- Job: closes the underside and chin of an outdoor patrol robot against spray and stones, and lets its loudspeakers be heard.
- Datum: floor under the drive axle; x forward, z up.
- Frame tubes above: underside at z 122, M5 threads at y ±198, x −150, 0 and 160.
- Side panels' inner faces: y ±213 as far back as x −230, then widening to ±263 at x −278.
- In front it meets the nose sheet, whose inner face is at x 298 and whose lower edge is at z 228. Behind, it ends against the battery bay at x −328, below z 328. Two 30 mm tubes pass there at y ±198, z 313. Below them two casters swivel; their wheels, 216 across, sweep forward to x −259 at z 108. They hang on a rocker, which lifts either wheel by up to 17.
- Two bumper arms, 32 across, slide out level at z 173, y ±155. A hit on one end of the bumper skews them by 2°, which moves them up to 4.3 sideways at the chin.
- Two loudspeakers behind the chin, at y ±55, each with two M4 screws 80 apart up the slope. They clamp a foam pad, 220 × 96, against the chin; it keeps out the spray where the sound passes.
- One sensor lead passes the chin at y 122, z 167. A hand key must reach the lift at x −18.
- Ground clearance at least 100.
- 100 a year.

One sheet can do all of this with three folds: a flat floor at z 120, a chin rising at 49° in front, a slope behind, and an upstand at the battery bay. I choose 2 mm aluminium 5052. It folds at a radius of 2, doesn't rust where a stone chips the paint, and weighs about 2 kg; steel would weigh nearly three times as much.

The sheet stops 0.5 short of each side panel in front, and 1.5 short of the nose sheet's edge. Behind x −230 it widens with the bay. Its slope clears the casters' wheels by 20, and a lifted one by 8.

The arms pass the sloping chin, so their holes are slots, 44 wide and 54 long up the slope. Seen from ahead that is about 44 × 40, or 6 mm clear at each side of a 32 mm arm that stands straight, and nearly 4 above and below it. At the sides 4 would be too little: a skewed arm moves 4.3 and would rub on the sheet's edge. The 6 leaves 1.7, of which the play of the screws in the sheet and in the arms' guides can take 0.8. Beside the lead's hole 3 mm of sheet remain.

Eleven slots of 60 × 10 let the sound out. They lie between the speakers' screw holes. A 16 mm hole takes the lead's grommet, and a 25 mm hole under the lift takes a plug.

Six M5 screws hold it from below. The arms pass through it, so they must come out before it does.

The model, in FreeCAD:

```python
"""Belly."""

import math
import FreeCAD as App
import Part
from FreeCAD import Vector

SIDES = (-1, 1)  # right, left
SHEET = 2
EDGE_BREAK = 0.3  # on the cut edges of outer sheets that are too large to tumble
NOSE_X = 300
NOSE_LOW = 228
TUB_W, BAY_W, BAY_Z = 215, 265, 255
RECESS_X = -230
BAY_X = -278
SKIRT_X = -328
BELLY_Z, BELLY_X = 120, 205
CHIN_SLOT, CHIN_PITCH, CHIN_SLOTS, SPEAKER_Y, SPEAKER_EARS = (60, 10), 20, 11, 55, 80
BUMPER_Z = 173
ARM_Y = 155
ARM_D = 32
EDGE_LEAD = (122, -6)
CHIN_HOLE = 16
TUBE = 30
RAIL_Y = TUB_W - SHEET - TUBE / 2
BAY_RAIL_Z = 313
BELLY_SCREWS_X = (-150, 0, 160)
MAST_X = -18
BARREL_PLUG = 25
CLEAR = {2: 2.4, 3: 3.4, 4: 4.5, 5: 5.5, 6: 6.6, 8: 9, 10: 11}
UP = Vector(0, 0, 1)
DOWN = Vector(0, 0, -1)


def facing(at, way):
    return App.Placement(at, App.Rotation(UP, way))


def wall(at, way):
    """A place on an upright or leaning face, with its y axis uphill."""
    return App.Placement(at, App.Rotation(UP.cross(way), UP, way, "ZXY"))


def spot(place, x, y):
    return place * App.Placement(Vector(x, y, 0), App.Rotation())


CHIN_TOP = Vector(NOSE_X - SHEET, 0, NOSE_LOW - SHEET)
CHIN_WAY = (CHIN_TOP - Vector(BELLY_X, 0, BELLY_Z)).normalize()
CHIN = wall(CHIN_TOP - CHIN_WAY * 55, Vector(CHIN_WAY.z, 0, -CHIN_WAY.x))
SPEAKER_SCREWS = [spot(CHIN, s * SPEAKER_Y, e * SPEAKER_EARS / 2) for s in SIDES for e in SIDES]
CHIN_LEAD = spot(CHIN, EDGE_LEAD[0], (BUMPER_Z + EDGE_LEAD[1] - CHIN.Base.z) / CHIN_WAY.z - 1.5)
BELLY_SCREWS = [facing(Vector(x, s * RAIL_Y, BELLY_Z), DOWN) for s in SIDES for x in BELLY_SCREWS_X]
HAND_HOLE = facing(Vector(MAST_X, 0, BELLY_Z), DOWN)


def slots(places, length, width):
    """Cutters for slots that run along the y axis of their places."""
    r, h, z = width / 2, (length - width) / 2, -SHEET - 0.5
    outline = Part.Wire([
        Part.Arc(Vector(r, h, z), Vector(0, h + r, z), Vector(-r, h, z)).toShape(),
        Part.LineSegment(Vector(-r, h, z), Vector(-r, -h, z)).toShape(),
        Part.Arc(Vector(-r, -h, z), Vector(0, -h - r, z), Vector(r, -h, z)).toShape(),
        Part.LineSegment(Vector(r, -h, z), Vector(r, h, z)).toShape(),
    ])
    cutter = Part.Face(outline).extrude(Vector(0, 0, SHEET + 1))
    return [cutter.transformed(place.toMatrix()) for place in places]


def holes(places, d):
    cutter = Part.makeCylinder(d / 2, SHEET + 1, Vector(0, 0, -SHEET - 0.5))
    return [cutter.transformed(place.toMatrix()) for place in places]


def folded(skin, width):
    """Sheet bent at an inner radius of one thickness, from the sharp corners of its outer skin."""
    ways = [(b - a).normalize().cross(Vector(0, 1, 0)) for a, b in zip(skin, skin[1:])]
    inside = [p - (a + b) * (SHEET / (1 + a.dot(b))) for p, a, b in zip(skin, ways[:1] + ways, ways + ways[-1:])]
    section = Part.Face(Part.makePolygon(skin + inside[::-1] + skin[:1]))
    sheet = section.extrude(Vector(0, width, 0)).translated(Vector(0, -width / 2, 0))
    for corners, r in ((skin[1:-1], 2 * SHEET), (inside[1:-1], SHEET)):
        bends = [e for e in sheet.Edges if any((e.CenterOfMass - p).Length < 0.1 for p in corners)]
        sheet = sheet.makeFillet(r, bends)
    return sheet


def flats(sheet):
    return [f for f in sheet.Faces if isinstance(f.Surface, Part.Plane) and f.Area > SHEET * f.OuterWire.Length]


def bevel_section(at, out, side):
    corners = [at + way * EDGE_BREAK for way in (out, side, -out, -side, out)]
    return Part.Face(Part.makePolygon(corners))


def deburred(sheet):
    """Sheet with its outline and its slots chamfered on both faces."""
    openings = []
    for flat in flats(sheet):
        for wire in flat.Wires:
            if not wire.isSame(flat.OuterWire) and len(wire.Edges) > 2:
                openings += wire.Edges
    sheet = sheet.makeChamfer(EDGE_BREAK, openings)

    bends = [f for f in sheet.Faces if isinstance(f.Surface, Part.Cylinder) and abs(f.Surface.Axis.y) > 0.99]
    folds = [e for bend in bends for e in bend.Edges]
    bevels = []
    for arc in folds:
        if isinstance(arc.Curve, Part.Circle):
            center = arc.Curve.Center
            start, end = [v.Point - center for v in arc.Vertexes]
            section = bevel_section(center + start, Vector(start).normalize(), Vector(0, 1, 0))
            bevels.append(section.revolve(center, start.cross(end).normalize(), math.degrees(start.getAngle(end))))
    for flat in flats(sheet):
        out = flat.normalAt(0, 0)
        for edge in flat.OuterWire.Edges:
            if isinstance(edge.Curve, Part.Line) and not any(edge.isSame(fold) for fold in folds):
                start, end = [v.Point for v in edge.Vertexes]
                side = out.cross(end - start).normalize()
                bevels.append(bevel_section(start, out, side).extrude(end - start))
    return sheet.cut(bevels).removeSplitter()


def skirt_z(x):
    return BELLY_Z + (x + BELLY_X) * (BAY_Z - BELLY_Z) / (SKIRT_X + BELLY_X)


def belly_blank():
    wide, bay = TUB_W - SHEET - 0.5, BAY_W - SHEET - 3
    belly = folded([
        CHIN_TOP,
        Vector(BELLY_X, 0, BELLY_Z),
        Vector(-BELLY_X, 0, BELLY_Z),
        Vector(SKIRT_X, 0, BAY_Z),
        Vector(SKIRT_X, 0, BAY_RAIL_Z + TUBE / 2 - 1),
    ], 2 * bay)

    # the sheet is narrower ahead of the bay
    inward = Vector(BAY_Z - BELLY_Z, 0, -SKIRT_X - BELLY_X).normalize()
    narrow_x, bay_x = RECESS_X - 2, BAY_X - 4
    beyond_x, beyond_y = 2 * bay_x - narrow_x, 2 * bay - wide
    slope = [(narrow_x, wide), (beyond_x, beyond_y), (BELLY_X, beyond_y), (BELLY_X, wide), (narrow_x, wide)]
    cutters = []
    for s in SIDES:
        outline = Part.makePolygon([Vector(x, s * y, skirt_z(x)) - inward for x, y in slope])
        cutters.append(Part.Face(outline).extrude(inward * 500))

    # notches for the bay rails, open at the top
    for s in SIDES:
        size = TUBE + 2
        notch = Part.makeBox(10, size, size, Vector(SKIRT_X - 5, s * RAIL_Y - size / 2, BAY_RAIL_Z - size / 2))
        low = [e for e in notch.Edges if e.BoundBox.XLength > 9 and e.CenterOfMass.z < BAY_RAIL_Z]
        cutters.append(notch.makeFillet(2, low))

    cutters += holes(BELLY_SCREWS, CLEAR[5])
    cutters += slots([spot(CHIN, (k - CHIN_SLOTS // 2) * CHIN_PITCH, 0) for k in range(CHIN_SLOTS)], *CHIN_SLOT)
    cutters += holes(SPEAKER_SCREWS, CLEAR[4])
    arm_y = (BUMPER_Z - CHIN.Base.z) / CHIN_WAY.z - 1
    cutters += slots([spot(CHIN, s * ARM_Y, arm_y) for s in SIDES], 54, ARM_D + 12)  # a hit on one end of the bumper skews the arms sideways
    cutters += holes([CHIN_LEAD], CHIN_HOLE)
    cutters += holes([HAND_HOLE], BARREL_PLUG)  # a hexagon key winds the lift by hand through it
    return belly.cut(cutters).removeSplitter()


result = deburred(belly_blank())
Part.show(result)
```
